The operator of an orchard platform stands about 1.5 m behind the steered wheel, which a hood hides, and looks down on a post that turns with it. This part lies on top of that post and must show the wheel's heading at a glance. The post is a stainless square tube, 40 × 40 mm outside with 2 mm walls, open and cut level at the top; the part should also keep rain out of it. Twigs brush it, and somebody may pull its tip with 100 N. It lives outdoors all year. 25 are needed a year.

The finger has to be seen from above and behind, so its broad side should face up. I take stainless rectangular tube, 40 × 20 × 1.5 mm, laid flat. At 40 mm it is as wide as the post and covers the open top, but its rounded corners leave only 34 mm of flat underside over the post's 36 mm opening. The weld therefore runs all round, to keep the rain out. Stainless also welds straight to the post and needs no coating.

A length of 220 mm covers the post's 40 mm and leaves 180 mm pointing forward, long enough to read as a direction from 1.5 m. A 100 N pull at the tip gives 18 N·m at the post's front face, and on a section modulus of 1.1 cm³ that is 16 MPa.

It is sawn square and tumbled, because hands and twigs meet its ends. Both ends stay open, so water runs out.

The part in OpenSCAD (millimetres):

```openscad
// Pointer finger, drawn standing on its rear end: once it is fitted, Z points forward and Y up.

$fn = 96;

FINGER_TUBE = [40, 20, 1.5];
FINGER_L = 220;

eps = 0.01;

module oblong(w, h, r) {
    offset(r = r) square([w - 2 * r, h - 2 * r], center = true);
}

// Cold-formed hollow section; its outer corners are rounded to twice the wall.
module hollow(w, h, wall, length) {
    difference() {
        linear_extrude(length) oblong(w, h, 2 * wall);
        translate([0, 0, -eps])
            linear_extrude(length + 2 * eps) oblong(w - 2 * wall, h - 2 * wall, wall);
    }
}

hollow(FINGER_TUBE[0], FINGER_TUBE[1], FINGER_TUBE[2], FINGER_L);
```
